In a dry scroll pump, gas would leak over the tip of the fixed spiral wall. A seal in that tip must close the gap to the opposite floor.

- Groove: 2.0 mm wide and 2.9 mm deep, narrowed to 1.65 mm about every 27 mm to hold the seal.
- Its centreline is eleven half circles, with radii from 11.4 to 68.4 mm in steps of 5.7. Their centres lie alternately 2.85 mm to either side of the scroll's axis. The last half circle stops at 168°.
- A 1.5 mm sponge cord lies on the groove's floor and needs 0.4 mm of squeeze.
- The opposite floor is hard anodised aluminium, 0.2 mm from the wall's tip. It moves on a 2 mm radius at 3,000 rpm.
- No lubricant; air and water vapour, under vacuum, at up to 70 °C.
- The user replaces the seal by hand, once a year at most.
- Yearly need: 3,000, without spares.

The strip has to rub without oil at 0.002 x 314 = 0.63 m/s and follow its own wear. Filled PTFE runs dry, and 2 mm sheet gives the thickness directly.

Groove and tip gap together are 3.1 mm deep. The squeezed cord takes 1.1, which leaves 2.0 for the strip. The cord can then push it out by up to 0.4 mm as it wears.

At 1.75 mm wide, the strip has 0.25 mm of play in the groove, so it can rise and fall. The narrow places grip it by 0.1 mm and keep it in while the scroll is being fitted.

It is cut as a spiral. A straight strip bent to the innermost radius would be strained by 0.875 / 11.4 = 8% and would press on the groove's sides.

The strip is about 1,350 mm long. From 20 to 70 °C it grows by roughly 1,350 x 12e-5 x 50 = 8 mm, so it stops about 17 mm short of the groove's outer end.

CAD program (build123d, mm):

```python
"""Fixed tip seal."""

from math import cos, radians, sin
from build123d import *

THROW = 2
WALL_T = 3.6
FLANK_GAP = 0.1
PITCH = 2 * (THROW + WALL_T + FLANK_GAP)
LAST = {1: 10, -1: 9}  # last half turn of the fixed (1) and the orbiting (-1) wall
GROOVE_SHORT, SEAL_GAP = {1: 12, -1: 0}, 15  # degrees: groove short of the wall's end; seal short of the groove's, to grow when warm
SEAL_W = 1.75
SEAL_T = 2


def polar(r, angle):
    return r * cos(radians(angle)), r * sin(radians(angle))


def prism(face, plane, amount, taper=0, mode=Mode.ADD):
    extrude(plane * face, amount, dir=plane.z_dir, taper=taper, mode=mode)


UP = (0, 0, 1)


def wall_arc(side, offset, k, start, sweep):
    """An arc (start, middle, end, centre) that lies offset outside the middle of half turn k of the fixed (1) or the orbiting (-1) wall."""
    way = side * (-1) ** k
    centre, r = Vector(0, way * PITCH / 4), PITCH * (1 + k / 2) + offset
    return [centre + Vector(polar(r, start + share * sweep - 90 * way)) for share in (0, 0.5, 1)] + [centre]


def spiral(side, offset, first, last, short=0):
    return [wall_arc(side, offset, k, 0, 180 - short * (k == last)) for k in range(first, last + 1)]


def half_round(a, b):
    return Edge.make_three_point_arc(a, (a + b) / 2 + (b - a).cross(Vector(UP)) / 2, b)


def band(side, width, short=0):
    """A strip with round ends along a wall."""
    outer, inner = (spiral(side, o, 0, LAST[side], short) for o in (width / 2, -width / 2))
    ends = [half_round(inner[0][0], outer[0][0]), half_round(outer[-1][2], inner[-1][2])]
    return Face(Wire([Edge.make_three_point_arc(*a[:3]) for a in outer + inner] + ends))


side = 1

with BuildPart() as part:
    prism(band(side, SEAL_W, GROOVE_SHORT[side] + SEAL_GAP), Plane.XY, SEAL_T)

result = part.part
```
